One gear motor drives two concentric shafts through this coupling: the inner one always, rocking it with up to 4 Nm, and the hollow outer one only after 65° of free travel either way, with 15 Nm. Heights count down from the hollow shaft's end face, on which two 25° teeth, between radius 12.4 and 16.5 mm, reach to −5.5 mm. The inner shaft is 12 mm thick, ends at −15.5 and has a flat 5 mm from its axis from −7 downward, and a spacer on it ends at −6; the motor's 12 mm shaft comes up to −16, with a 4 mm key from −36 to −18 that stands 7.5 mm from the axis, above a mounting plate at −38. Now and then solvent may drip on it, and 600 a year are wanted.

Both 12 mm shafts meet end to end, so one straight bore of 12.03 mm, turned and reamed in one chucking, keeps them in line. The body is 33 mm across and 31 mm long, from the spacer to 1 mm above the motor's plate. Stainless 304 doesn't rust under drips.

Two teeth of 25° stand on its upper face, at the radii of the hollow shaft's teeth. The free travel is (180 − 25 − 25) / 2 = 65° each way. They are 5.5 mm high and leave 0.5 mm above and below, so the teeth never press on anything endwise. At 15 Nm each carries 15,000 / (2 x 14.45) = 519 N over 25.9 mm², or 20 MPa in shear.

The 4 mm keyway runs right through, so it can be broached. The key drives both shafts, with 15 + 4 = 19 Nm, and presses on it with 19,000 / 6.75 = 2,810 N over 18 x 1.5 mm, or 104 MPa, about half the 205 MPa at which 304 yields. An M5 set screw opposite, at −11 mm, bears on the inner shaft's flat and carries the 4 Nm.

The part in FreeCAD (millimetres):

```python
"""Coupling. It slides on the motor's key; its set screw carries the inner shaft only. The hollow shaft's end face lies at z = -42."""

import FreeCAD as App
import Part
from FreeCAD import Vector

LEFT = Vector(-1, 0, 0)
UP = Vector(0, 0, 1)
HOLLOW_END = -42
BEARING = (12, 24, 6)
TOOTH_R, TOOTH_ARC, TOOTH_H, TOOTH_GAP = (12.4, 16.5), 25, 5.5, 0.5  # two teeth on the hollow shaft and two on the coupling carry the hollow shaft's 15 Nm
COUPLING_FACE, COUPLING_END, GRUB_Z = HOLLOW_END - TOOTH_H - TOOTH_GAP, -79, -53
KEY_W, KEYWAY_R = 4, 7.8  # DIN 6885 key of the motor's 12 mm shaft


def make_ring(bore, outside, height):
    return Part.makeCylinder(outside / 2, height).cut(Part.makeCylinder(bore / 2, height))


def tooth_gaps(z):
    """The space above z around two opposite teeth, which are sectors of a ring about the x axis."""
    gaps = Part.makeCylinder(TOOTH_R[1] + 1, TOOTH_H + 1, Vector(0, 0, z))
    inside, outside = TOOTH_R[0], TOOTH_R[1] + 2
    low, high = z - 1, z + TOOTH_H + 2
    for turn in (0, 180):
        profile = Part.Face(Part.makePolygon([
            Vector(inside, 0, low),
            Vector(inside, 0, high),
            Vector(outside, 0, high),
            Vector(outside, 0, low),
            Vector(inside, 0, low),
        ]))
        profile.rotate(Vector(0, 0, 0), UP, turn - TOOTH_ARC / 2)
        gaps = gaps.cut(profile.revolve(Vector(0, 0, 0), UP, TOOTH_ARC))
    return gaps


COUPLING_BORE = BEARING[0] + 0.03

coupling = make_ring(COUPLING_BORE, 2 * TOOTH_R[1], COUPLING_FACE + TOOTH_H - COUPLING_END)
coupling.translate(Vector(0, 0, COUPLING_END))
coupling = coupling.cut(tooth_gaps(COUPLING_FACE))

keyway = Part.makeBox(KEYWAY_R, KEY_W, COUPLING_FACE - COUPLING_END, Vector(0, -KEY_W / 2, COUPLING_END))
coupling = coupling.cut(keyway)
coupling = coupling.cut(Part.makeCylinder(5 / 2, 20, Vector(0, 0, GRUB_Z), LEFT))  # M5

result = coupling
Part.show(result)
```
